This piece closes the front of a small servo motor, carries its front bearing and bolts it to the machine. Distances run from the mounting face; 20,000 a year.

- Machine: 60 mm square flange, pilot 50 h7 x 3 high, four M5 screws on a 70 mm circle at 45°, tightened from behind (heads 8.5 mm).
- Bearing: 26 mm outside, 8 wide, from 7.5 behind to 0.5 ahead. Ahead of it a circlip turns, 16 mm across and 1 thick.
- Shaft: 10 mm where it leaves.
- Stator frame: its face lies 9 behind; bore 53, 4.4 deep, sealed by a 50 x 1 O-ring.
- Potted winding: 48.4 mm across, reaches into the spigot up to 10.5 behind.
- Four M3 screws come through the frame on a 59.6 mm circle, at 60° and every quarter turn, 5.7 past its face.
- A 46 mm plate retains the bearing from behind, by three M3 screws at 18 mm radius.
- Bearing load: 107 N radial, 111 N forward.
- Hose water and dust outside; the motor is sealed except at the shaft and the plugs.

The bracket joins a flange, a bearing seat and a sealed spigot in 16 mm of depth, so I die-cast it in A380 and turn only the fitting faces.

The flange is 6 mm thick. Behind it the corners are hollowed, leaving at least 5.5 mm round each M5 axis for the head and key. The bearing seat ends on a lip 2.5 mm thick, which takes the forward thrust. A 19 mm relief ahead of it clears the circlip, and the 10.6 mm hole leaves 0.3 mm round the shaft. That gap is open, so the machine must keep hose water and dust off it.

A 2 mm recess in the pilot's face and the room round the bearing boss leave a 3 mm web instead of a thick lump that would cast porous. Three bosses rise from that web to the retaining plate.

The spigot is 52.96 mm, with a 51.4 mm groove: 0.8 mm of depth for a 1 mm ring, a 20% squeeze. Cut edges on the mounting side are broken 0.3 mm.

CAD program (FreeCAD, mm):

```python
"""Front bracket. z = 0 is its face against the stator frame; the mounting face lies at z = 9, and +z points to the machine."""

import FreeCAD as App
import Part
from FreeCAD import Vector
from math import cos, hypot, radians, sin, tan

SQUARE, FLAT, EDGE_R, HOLLOW_R = 60, 38.5, 2.5, 5
COVER_L, HOUSING_L, MID_L, FRAME_L, FRONT_L = 19.5, 28.5, 8, 26, 9
Z_HOUSING = COVER_L
Z_MID = Z_HOUSING + HOUSING_L
Z_FRAME = Z_MID + MID_L
Z_FRONT = Z_FRAME + FRAME_L
PRY_W, PRY_H, PRY_DEPTH = 6, 1, 1.5
DRAFT = 0.7  # of the castings' sides
CORE_DRAFT, STOCK, LEAD = 2, 0.5, 0.3
FLANGE_T, FLANGE_R, PILOT_D, PILOT_H = 6, 5, 49.99, 3
MOUNT_CIRCLE, MOUNT_HOLE = 70, 5.5
EDGE_BREAK = 0.3  # on the cut edges of the mounting face and the pilot
BORE, SPIGOT_D, SPIGOT_ID, SPIGOT_L = 53, 52.96, 49, 4
SEAL_GROOVE_D = 51.4
SEAL_GROOVE_W = 1.4
SEAL_AT = 1.9
TIE_R = 29.8
TIE_ANGLE = 60
LOBE_CORE = 4
COVER_SCREW = (16, -26)
CAST_EDGE_R = 0.8
FRONT_BEARING = (10, 15.1, 26, 8)
Z_FRONT_BEARING = 83.5
FRONT_BOSS_D, FRONT_WEB, FRONT_RELIEF_D, FRONT_RELIEF_L, FRONT_HOLE = 32, 3, 19, 1.3, 10.6
FACE_RECESS_ID, FACE_RECESS_OD, FACE_RECESS_DEPTH, FACE_RECESS_FLARE = 31, 45, 2, 0.3
KEEPER_OD = 46
KEEPER_R = 18
KEEPER_BOSS_D = 7
THREADS = {2: (0.4, 1.6, 2.4), 2.5: (0.45, 2.05, 2.9), 3: (0.5, 2.5, 3.4)}
TIE_THREAD = (3, 6.6, 7.4)
KEEPER_THREAD = (3, 6.3, 7.1)


def polar(r, angle):
    return r * cos(radians(angle)), r * sin(radians(angle))


def lean(height, angle):
    return height * tan(radians(angle))


def quarters(x, y):
    return [(x, y), (-y, x), (-x, -y), (y, -x)]


TIE_HOLES = quarters(*polar(TIE_R, TIE_ANGLE))
COVER_HOLES = quarters(*COVER_SCREW)
MOUNT_HOLES = quarters(*polar(MOUNT_CIRCLE / 2, 45))
KEEPER_HOLES = [polar(KEEPER_R, a) for a in (90, 210, 330)]


def rounded_wire(corners):
    """A closed wire through corners (point, radius); radius 0 leaves a corner sharp."""
    bends = []
    for i, (point, radius) in enumerate(corners):
        if not radius:
            bends.append((point, None, point))
            continue
        back = (corners[i - 1][0] - point).normalize()
        ahead = (corners[(i + 1) % len(corners)][0] - point).normalize()
        half = back.getAngle(ahead) / 2
        reach = radius / tan(half)
        middle = point + (back + ahead).normalize() * (radius / sin(half) - radius)
        bends.append((point + back * reach, middle, point + ahead * reach))
    edges = []
    for i, (start, middle, end) in enumerate(bends):
        edges.append(Part.LineSegment(bends[i - 1][2], start).toShape())
        if middle is not None:
            edges.append(Part.Arc(start, middle, end).toShape())
    return Part.Wire(edges)


def half_section(*points):
    """A face to revolve about Z, through points (r, z) or (r, z, corner radius)."""
    corners = [(Vector(p[0], 0, p[1]), p[2] if len(p) == 3 else 0) for p in points]
    return Part.Face(rounded_wire(corners))


def turned(section):
    return section.revolve(Vector(0, 0, 0), Vector(0, 0, 1), 360)


def discs(places, d, z, height, way=1):
    """Round bosses or cores that start at z and narrow with the draft; way is 1 upward."""
    r = d / 2
    return [Part.makeCone(r, r - lean(height, CORE_DRAFT), height, Vector(x, y, z), Vector(0, 0, way))
            for x, y in places]


def rounded_rectangle(length, width, radius, z, inset=0):
    x, y = length / 2 - inset, width / 2 - inset
    return rounded_wire([(Vector(px, py, z), radius - inset) for px, py in ((x, -y), (x, y), (-x, y), (-x, -y))])


def body_outline(z, inset=0):
    """Four flats, with the corners hollowed for the key of the flange screws."""
    side, flat = SQUARE / 2 - inset, FLAT / 2 - inset
    radii = (EDGE_R - inset, EDGE_R - inset, HOLLOW_R + inset)
    turns = zip(quarters(side, -flat), quarters(side, flat), quarters(flat, flat))
    return rounded_wire([(Vector(x, y, z), r) for turn in turns for (x, y), r in zip(turn, radii)])


def tapped_hole(size, tapped, drilled, point=140):
    """A blind thread up from z = 0."""
    core = THREADS[size][1] / 2
    tip = drilled + core / tan(radians(point / 2))
    return turned(half_section((0, 0), (size / 2, 0), (size / 2, tapped), (core, tapped), (core, drilled), (0, tip)))


def spigot_line(face, way):
    """The turned line (r, z) of a spigot that stands on a face, from its end to its root; way is 1 upward."""
    r, end = SPIGOT_D / 2, face + way * SPIGOT_L
    return [(r - LEAD, end), (r, end - way * LEAD), (r, face)]


def spigot_cut(face, way):
    """What the lathe takes off a face and its spigot, with the O-ring's groove."""
    end, inside, line = face + way * SPIGOT_L, SPIGOT_ID / 2 - 1, spigot_line(face, way)
    far, near = (face + way * (SEAL_AT + side * SEAL_GROOVE_W / 2) for side in (1, -1))
    groove = [(SPIGOT_D / 2, far), (SEAL_GROOVE_D / 2, far), (SEAL_GROOVE_D / 2, near), (SPIGOT_D / 2, near)]
    return half_section((inside, end + way), (inside, end), *line[:2], *groove, line[2], (SQUARE, face), (SQUARE, end + way))


def raw_spigot(face, way):
    root, end, r = face + way * STOCK, face + way * (SPIGOT_L + STOCK), BORE / 2 + STOCK
    return half_section((0, root), (r, root), (r - lean(SPIGOT_L, CORE_DRAFT), end), (0, end))


FRONT_SEAT_Z = Z_FRONT_BEARING - Z_FRONT
FRONT_LIP_Z = FRONT_SEAT_Z + FRONT_BEARING[3]
FRONT_TOP = FRONT_L + PILOT_H
FRONT_BORE_LINE = [
    (FRONT_BEARING[2] / 2 + LEAD, FRONT_SEAT_Z), (FRONT_BEARING[2] / 2, FRONT_SEAT_Z + LEAD), (FRONT_BEARING[2] / 2, FRONT_LIP_Z),
    (FRONT_RELIEF_D / 2, FRONT_LIP_Z), (FRONT_RELIEF_D / 2, FRONT_LIP_Z + FRONT_RELIEF_L), (FRONT_HOLE / 2, FRONT_LIP_Z + FRONT_RELIEF_L), (FRONT_HOLE / 2, FRONT_TOP + 1)]
PILOT_LINE = [(PILOT_D / 2 - LEAD, FRONT_TOP), (PILOT_D / 2, FRONT_TOP - LEAD), (PILOT_D / 2, FRONT_L)]
KEEPER_SEAT_R = KEEPER_OD / 2 + 0.4
FACED_FLARE = FACE_RECESS_FLARE * FACE_RECESS_DEPTH / (FACE_RECESS_DEPTH + STOCK)
RECESS_MOUTH = (FACE_RECESS_ID / 2 - FACED_FLARE, FACE_RECESS_OD / 2 + FACED_FLARE)


def front_bracket_casting():
    parting, top, end = FRONT_L + STOCK, FRONT_TOP + STOCK, -SPIGOT_L - STOCK
    floor, boss_end = FRONT_TOP - FACE_RECESS_DEPTH, FRONT_SEAT_Z - STOCK
    web, seat, relief = floor - FRONT_WEB, FRONT_BEARING[2] / 2 - STOCK, FRONT_RELIEF_D / 2 - STOCK

    flange_end = FRONT_L - FLANGE_T
    flange = Part.makeLoft([
        rounded_rectangle(SQUARE, SQUARE, FLANGE_R, parting),
        rounded_rectangle(SQUARE, SQUARE, FLANGE_R, flange_end, lean(parting - flange_end, DRAFT))], True, True)
    flange = flange.makeFillet(CAST_EDGE_R, [e for e in flange.Edges if abs(e.CenterOfMass.z - flange_end) < 0.01])
    body = Part.makeLoft([body_outline(parting), body_outline(-STOCK, lean(parting + STOCK, DRAFT))], True, True)
    casting = flange.fuse(body).removeSplitter()
    casting = casting.fuse(discs([(0, 0)], PILOT_D + 2 * STOCK, parting, PILOT_H))
    casting = casting.fuse(turned(raw_spigot(0, -1))).removeSplitter()

    # Recess in the pilot, and the room round the bearing's boss
    casting = casting.cut(turned(half_section(
        (FACE_RECESS_ID / 2 - FACE_RECESS_FLARE, top), (FACE_RECESS_ID / 2, floor, 0.5),
        (FACE_RECESS_OD / 2, floor, 0.5), (FACE_RECESS_OD / 2 + FACE_RECESS_FLARE, top))))
    casting = casting.cut(turned(half_section(
        (0, end), (SPIGOT_ID / 2, end), (SPIGOT_ID / 2 - 0.4, web, 1), (FRONT_BOSS_D / 2 + 0.3, web, 1), (FRONT_BOSS_D / 2, boss_end),
        (seat, boss_end), (seat - 0.3, FRONT_LIP_Z - STOCK, 0.8), (relief, FRONT_LIP_Z - STOCK), (relief - 0.1, FRONT_LIP_Z + FRONT_RELIEF_L - STOCK),
        (FRONT_HOLE / 2 - STOCK, FRONT_LIP_Z + FRONT_RELIEF_L - STOCK), (FRONT_HOLE / 2 - STOCK - 0.1, top), (0, top))))
    casting = casting.fuse(discs(KEEPER_HOLES, KEEPER_BOSS_D + 0.5, floor - 1, floor - 1 - boss_end, -1)).removeSplitter()
    casting = casting.cut(discs(COVER_HOLES, LOBE_CORE, -STOCK, web + STOCK))

    # A pry notch in the middle of each flat
    notch = Part.makeLoft([
        rounded_rectangle(2 * PRY_DEPTH, PRY_W + 0.2, 0.6, -STOCK),
        rounded_rectangle(2 * PRY_DEPTH, PRY_W + 0.2, 0.6, PRY_H, lean(PRY_H + STOCK, 2 * CORE_DRAFT))], True, True)
    notch = notch.translated(Vector(SQUARE / 2, 0, 0))
    return casting.cut([notch.rotated(Vector(0, 0, 0), Vector(0, 0, 1), a) for a in (0, 90, 180, 270)])


bracket = front_bracket_casting()
bracket = bracket.cut(turned(spigot_cut(0, -1)))
bracket = bracket.cut(turned(half_section((0, 0), (KEEPER_SEAT_R, 0), (KEEPER_SEAT_R, FRONT_SEAT_Z), *FRONT_BORE_LINE, (0, FRONT_TOP + 1))))
bracket = bracket.cut(turned(half_section((0, FRONT_TOP + 1), (0, FRONT_TOP), *PILOT_LINE, (SQUARE, FRONT_L), (SQUARE, FRONT_TOP + 1))))
bracket = bracket.cut([Part.makeCylinder(MOUNT_HOLE / 2, FRONT_TOP, Vector(x, y, 0)) for x, y in MOUNT_HOLES])
bracket = bracket.removeSplitter()


def edges_at(z, r_min, r_max):
    """The bracket's edges at height z that start between two radii from the axis."""
    return [e for e in bracket.Edges if abs(e.CenterOfMass.z - z) < 0.01
            and r_min < hypot(e.Vertexes[0].X, e.Vertexes[0].Y) < r_max]


# Broken edges: the flange's rim and holes, the shaft's hole, and the mouth of the recess
on_face = edges_at(FRONT_L, PILOT_D / 2 + 1, SQUARE)
on_pilot = edges_at(FRONT_TOP, 0, FRONT_HOLE / 2 + 1)
bracket = bracket.makeChamfer(EDGE_BREAK, on_face + on_pilot)
(inner, outer), over, under = RECESS_MOUTH, FRONT_TOP + EDGE_BREAK, FRONT_TOP - 2 * EDGE_BREAK
bracket = bracket.cut(turned(half_section(
    (inner - 2 * EDGE_BREAK, over), (inner + EDGE_BREAK, under), (outer - EDGE_BREAK, under), (outer + 2 * EDGE_BREAK, over))))

keeper_thread = tapped_hole(*KEEPER_THREAD)
bracket = bracket.cut([keeper_thread.translated(Vector(x, y, FRONT_SEAT_Z)) for x, y in KEEPER_HOLES])
tie_thread = tapped_hole(*TIE_THREAD)
bracket = bracket.cut([tie_thread.translated(Vector(x, y, 0)) for x, y in TIE_HOLES])

result = bracket
Part.show(result)
```
